In a small gas valve, the last O-ring needs a back wall and the spool's collar needs a guide. One piece should do both. Take that ring's back face as zero, measuring toward the cap.

The valve body's bore is 6.97 mm up to 1.5 mm, then 11.3 mm. The cap's threaded end presses at 6.65 mm; inside it a 9.3 mm bore runs on to 11.85 mm. The spool's 4.5 mm lands pass through the ring. Its steel collar, 7.46 mm, stands at 2.85 to 4.05 mm and moves 7 mm toward the cap, followed by a 7.2 mm spring. A flat on the collar, 2.9 mm from the axis, lets gas past it.

At rest the ring lies over a neck of the spool and must let gas out toward the cap, even when 0.7 MPa presses it down on that neck. The running surface sees thousands of dry strokes. Two valves an arm make 100 a year.

A steel collar sliding dry suggests brass, and C360 turns cleanly from bar. Pilot and bore are cut in one chucking, so the spool runs true to the seals.

The 6.94 mm pilot enters the ring bore by 1.5 mm and backs the ring. An 11.1 mm shoulder then seats on the body's step, and the cap clamps it at 6.65 mm. Beyond that a 9.1 mm neck reaches into the cap, to 11.55 mm. The 7.5 mm guide bore thus still holds the collar at full stroke, where it ends at 11.05 mm. The neck's wall is 0.8 mm, enough for a guide with no pressure load.

A 4.9 mm hole passes the spool's lands without touching. Across the pilot's face I mill a slot 1 mm wide and 0.2 mm deep. Gas escapes through it when the ring is pressed flat against the face and down on the neck.

CAD program (build123d, mm):

```python
"""Valve sleeve. Z runs along the spool toward the cap; the ring's back face, the brief's zero, is at z = 31.45."""

import math
from typing import NamedTuple
from build123d import *

SLIP = 0.03
END_PLAY = 0.1
VALVE_X = (-13, 43)
VALVE_H = 18
VALVE_BORE_D = 6.97
SEAL_ROOM = 1.9
SEAL_PITCH = 9
FIRST_SEAL = 3.5
SEAL_VENT, SEAL_VENT_W = 0.2, 1  # the face behind each end ring is notched, so that a ring which the gas presses down on its neck still lets it out
SEALS = [FIRST_SEAL + k * SEAL_PITCH for k in range(4)]
SPOOL_WAY = 4.9
SPOOL_STROKE = 7
SPOOL_COLLAR_BORE, SPOOL_COLLAR, SPRING_ROOM = 7.5, (34.3, 35.5), 9.3  # the spool's collar runs in a finished bore, so that the seals bear no side load
VALVE_CAP_D = 12
VALVE_CAP_PITCH = 0.75
VALVE_CAP_THREAD = 5
VALVE_CAP_X = VALVE_X[1] + END_PLAY  # the cap clamps the sleeve before its collar seats
DRILL_POINT = 0.3  # height of a 118 degree point, in diameters
DOWN = (0, 0, -1)
BACKWARD = (-1, 0, 0)


class Bore(NamedTuple):
    """A hole of kind drill, flat (flat bottom), bored (flat and finished), ream or tap. deep: drilled depth under a reamer or tap; sink: countersink."""
    at: tuple
    along: tuple
    d: float
    depth: float
    kind: str = "drill"
    deep: float = 0
    pitch: float = 0
    sink: float = 0

    @property
    def pilot(self):
        d = round(self.d + 0.001 - {"tap": self.pitch, "ream": 0.2, "bored": 0.2}.get(self.kind, 0), 1)
        return d if d <= 13 else math.floor(2 * d) / 2


def outline(points):
    """A sketch through (x, y) corners; a third number rounds that corner."""
    with BuildSketch() as sketch:
        Polygon(*[p[:2] for p in points], align=None)
        for x, y, radius in (p for p in points if len(p) > 2):
            fillet(sketch.vertices().sort_by_distance((x, y, 0))[0], radius)
    return sketch.sketch


def slab(sketch, low, high, plane=Plane.XY, mode=Mode.ADD):
    """Extrudes a sketch between two heights over a plane."""
    extrude(plane.offset(low) * sketch, high - low, mode=mode)


def turned(outside, inside=None, plane=Plane.XY, mode=Mode.ADD):
    """Revolves (diameter, z) corners, both lists rising in z, about the plane's normal."""
    inside = inside or [(0, outside[0][1]), (0, outside[-1][1])]
    corners = dict.fromkeys((p[0] / 2, *p[1:]) for p in [*outside, *reversed(inside)])
    revolve(plane * (Plane.XZ * outline(list(corners))), Axis(plane.origin, plane.z_dir), mode=mode)


def drill(*bores):
    for b in bores:
        mouth = [(b.sink, 0), (b.d, (b.sink - b.d) / 2)] if b.sink else [(b.d, 0)]
        pilot = [(b.pilot, b.depth), (b.pilot, b.deep)] if b.deep > b.depth else []
        point = [] if b.kind != "drill" and not b.deep else [(0, max(b.depth, b.deep) + DRILL_POINT * b.pilot)]
        turned([*mouth, (b.d, b.depth), *pilot, *point], plane=Plane(b.at, z_dir=b.along), mode=Mode.SUBTRACT)


def oblong(x0, x1, half, radius=0):
    return outline([(x, y, radius)[:3 if radius else 2] for x, y in ((x0, -half), (x1, -half), (x1, half), (x0, half))])


SPOOL_Z = VALVE_H / 2
SEAL_ROOF = SEALS[-1] + SEAL_ROOM / 2
VALVE_STEP = SEAL_ROOF + 1.5
VALVE_THREAD = Bore((VALVE_X[1], 0, SPOOL_Z), BACKWARD, VALVE_CAP_D, VALVE_CAP_THREAD + 1, "tap", 0, VALVE_CAP_PITCH)
VALVE_SLEEVE_D, SLEEVE_PILOT, SLEEVE_SHOULDER, VALVE_SLEEVE_END = VALVE_THREAD.pilot - 0.2, VALVE_BORE_D - SLIP, VALVE_CAP_X - VALVE_CAP_THREAD, SPOOL_COLLAR[1] + SPOOL_STROKE + 0.5
VALVE_SLEEVE = [(SLEEVE_PILOT, SEAL_ROOF), (SLEEVE_PILOT, VALVE_STEP), (VALVE_SLEEVE_D, VALVE_STEP), (VALVE_SLEEVE_D, SLEEVE_SHOULDER),
                (SPRING_ROOM - 0.2, SLEEVE_SHOULDER), (SPRING_ROOM - 0.2, VALVE_SLEEVE_END)]
VALVE_SLEEVE_HOLES = [Bore((0, 0, VALVE_SLEEVE_END), DOWN, d, VALVE_SLEEVE_END - z, kind) for d, z, kind in (
    (SPOOL_WAY, SEAL_ROOF - 1, "drill"), (SPOOL_COLLAR_BORE, SPOOL_COLLAR[0] - 0.6, "bored"))]
VALVE_SLEEVE_VENT = oblong(-VALVE_SLEEVE_D / 2, VALVE_SLEEVE_D / 2, SEAL_VENT_W / 2)

with BuildPart() as sleeve:
    turned(VALVE_SLEEVE)
    drill(*VALVE_SLEEVE_HOLES)
    slab(VALVE_SLEEVE_VENT, SEAL_ROOF, SEAL_ROOF + SEAL_VENT, mode=Mode.SUBTRACT)

result = sleeve.part
```
